- Leaves ten sample wells in the top of a protein gel as it sets, and is then pulled out.
- Datum: the top edge of the inner glass plate, at its middle.
- Gap between the plates: 1.0. The gel is 83 wide and reaches 82 below the datum; at least 60 must remain under the wells.
- Inner plate: 2 thick. The datum edge is the floor of a notch 83 wide, with corners of radius 3.
- Outer plate: rises 6 above the datum.
- Each well holds 50 µl or more, with at least 2 of gel between neighbours.
- Pull: up to 3 N from suction, by wet gloved fingers, without tearing the gel.
- In contact with unset gel and buffer; rinsed and reused. 10,000 a year.

The teeth decide the rest. Each is 5.2 mm wide, 0.95 mm thick and 14 mm long, so a well holds 5.2 x 0.95 x 14 = 69 µl to the brim, and 68 mm of gel remain below. At a pitch of 7.6 mm, 2.4 mm of gel stands between wells. The 0.05 mm of play lets the comb slide without a thick film of gel forming over the wells. Rounded tips avoid sharp corners in the gel.

The bar is 82 mm long with 3 mm corners, so it drops into the notch with 0.5 mm free at each end. It is 2 mm thick: half lies in the gap, and the other half is a step that rests on the inner plate and sets the depth of the wells. At 14 mm high it stands 8 mm above the outer plate, which gives the fingers a hold.

It is injection moulded in ABS, with one face flat from bar to teeth.

The model, in FreeCAD:

```python
"""Thin comb 10."""

import FreeCAD as App
import Part
from FreeCAD import Vector

NOTCH_R = 3
THIN_GEL = 1
COMB_PLAY = 0.05
COMB_L, COMB_BAR, COMB_STEP, TOOTH_L = 82, 14, 1, 14
TEETH = {10: (7.6, 5.2), 15: (5, 3.4)}  # count: pitch, width


def rounded_box(length, width, height, radius, corner):
    """A box with rounded upright edges."""
    box = Part.makeBox(length, width, height, corner)
    upright = [e for e in box.Edges if e.BoundBox.XLength < 0.01 and e.BoundBox.YLength < 0.01]
    return box.makeFillet(radius, upright)


def make_comb(teeth, gel):
    """The bar's step rests on the notched plate at y = 0."""
    pitch, width = TEETH[teeth]
    bar = rounded_box(COMB_L, COMB_BAR, gel + COMB_STEP, NOTCH_R, Vector(-COMB_L / 2, 0, 0))
    # the teeth end halfway into the bar
    tooth = rounded_box(width, TOOTH_L + COMB_BAR / 2, gel - COMB_PLAY, 0.6, Vector(-width / 2, -TOOTH_L, 0))
    row = [tooth.translated(Vector((i - (teeth - 1) / 2) * pitch, 0, 0)) for i in range(teeth)]
    return bar.fuse(row).removeSplitter()


result = make_comb(10, THIN_GEL)
Part.show(result)
```
